The gearbox of a walking toy needs one gear that serves at two stations in a row, each stepping down 4.25 to 1. That makes 400,000 a year.

All teeth are module 0.3, 20°. At station one it is driven by the motor's 8-tooth pinion (shift +0.5) and drives its own twin; both centre distances are 6.33 mm. At station two the twin drives a 40-tooth wheel (shift −0.3) at 7.23 mm.

Each gear turns on a fixed 0.7 mm steel pin, between thrust faces 3.1 mm apart or slightly more. From the near face, the driver spans 0 to 2.3 mm at station one and 0 to 1.6 mm at station two. The driven wheel spans 1.65 to 2.65 mm at station one, and starts at 1.7 mm at station two.

The motor runs at 12,000 rpm. A slip clutch limits the 40-tooth wheel to 6 mN m. Greased once, for life.

The driver has 8 teeth, so 4.25 to 1 means a wheel of 34. The gear also drives its twin, so its own pinion has 8 teeth too. The pinion takes a +0.5 shift, which nearly removes the undercut, and the wheel −0.3 to suit the given centres.

The wheel is 1 mm wide. The pinion is 1.8 mm long, so it covers the twin's wheel fully at station one and overlaps the 40-tooth wheel by 1.3 mm at station two. There the clutch limits the pinion to 6/5 = 1.2 mN m, or 1 N at the teeth. That is 1/(1.3 × 0.3 × 0.25), about 10 MPa, and acetal carries it.

The bore is 0.77 mm, which leaves 0.56 mm under the pinion's teeth. A raised ring, 0.15 mm high, takes the thrust at a small radius. Wheel and pinion are injection moulded as one piece, with the gate in a dimple of the wheel's face.

The model, in build123d:

```python
"""Compound gear. z = 0 is the wheel's face; the ring below it, down to z = -0.15, runs on the near thrust face."""

import math
from build123d import *

CUT = Mode.SUBTRACT
DOWN = (Align.CENTER, Align.CENTER, Align.MAX)
DRAFT = 1.2
BORE_DRAFT = 0.8
LEAD_IN = 0.3
FINE_PLAY = 0.07
DIMPLE_D = 1
DIMPLE_DEPTH = 0.3
DIMPLE_DRAFT = 30
GEAR_GATE_R = 2.8
MODULE = 0.3
PINION_TEETH = 8
WHEEL_TEETH = 34
PINION_SHIFT = 0.5
WHEEL_SHIFT = -0.3
WHEEL_WIDTH, PINION_WIDTH, THRUST = 1, 1.8, 0.15
GEAR_PIN_D = 0.7
GEAR_BORE = GEAR_PIN_D + FINE_PLAY


def post(start, end, d, draft=DRAFT):
    """A round boss or core pin, d across at its end and wider toward its start."""
    way = Vector(end) - Vector(start)
    grown, place = way.length * math.tan(math.radians(draft)), Plane(start, z_dir=way)
    return Solid.make_cone(d / 2 + grown, d / 2, way.length, place) if draft else Solid.make_cylinder(d / 2, way.length, place)


def stepped(start, end, profile):
    return Plane(start, z_dir=Vector(end) - Vector(start)) * Solid.revolve(Face(Wire.make_polygon([(r, 0, z) for r, z in profile])), 360, Axis.Z)


def bore(mouth, end, d, cored=0):
    """A straight hole with a lead-in at its mouth; it tapers on so much further, to core its boss down to the wall."""
    depth = math.dist(mouth, end)
    coring = [(d / 2 - cored * math.tan(math.radians(BORE_DRAFT)), depth + cored)] * bool(cored)
    return stepped(mouth, end, [(0, 0), (d / 2 + LEAD_IN / 2, 0), (d / 2, LEAD_IN), (d / 2, depth), *coring, (0, depth + cored)])


def dimple(r, z, way):
    """Takes the vestige of a pin gate below the running face at z; it sinks up (way = 1) or down (-1)."""
    return post((r, 0, z), (r, 0, z + way * DIMPLE_DEPTH), DIMPLE_D, DIMPLE_DRAFT)


def gear_outline(teeth, shift, backlash=0.03):
    """Involute teeth of 20 degrees, the first on +x; a pinion's tips are cut back for a land, and a wheel's are as much longer."""
    pressure, pitch_r = math.radians(20), MODULE * teeth / 2
    base_r, root_r = pitch_r * math.cos(pressure), pitch_r - MODULE * (1.35 - shift)
    tip_r = pitch_r + MODULE * (1 + shift - math.copysign(0.1, shift))
    involute = lambda a: math.tan(a) - a
    half = lambda r: (MODULE * (math.pi / 2 + 2 * shift * math.tan(pressure)) - backlash) / (2 * pitch_r) + involute(pressure) - involute(math.acos(min(base_r / r, 1)))
    point = lambda r, a: Vector(r * math.cos(a), r * math.sin(a))
    radii, edges = (base_r, (base_r + tip_r) / 2, tip_r), []
    for k in range(teeth):
        a, step = 2 * math.pi * k / teeth, 2 * math.pi / teeth
        rising, falling = [point(r, a - half(r)) for r in radii], [point(r, a + half(r)) for r in radii[::-1]]
        gap = (falling[-1], point(root_r, a + step / 2), point(base_r, a + step - half(base_r)))
        edges += [Edge.make_three_point_arc(*rising), Edge.make_line(rising[-1], falling[0]), Edge.make_three_point_arc(*falling), Edge.make_three_point_arc(*gap)]
    return Face(Wire(edges))


with BuildPart() as gear:
    extrude(gear_outline(WHEEL_TEETH, WHEEL_SHIFT), WHEEL_WIDTH)
    extrude(gear_outline(PINION_TEETH, PINION_SHIFT), WHEEL_WIDTH + PINION_WIDTH)
    Cylinder(0.9, THRUST, align=DOWN)
    add([bore((0, 0, -THRUST), (0, 0, WHEEL_WIDTH + PINION_WIDTH), GEAR_BORE), dimple(GEAR_GATE_R, 0, 1)], mode=CUT)

result = gear.part
```
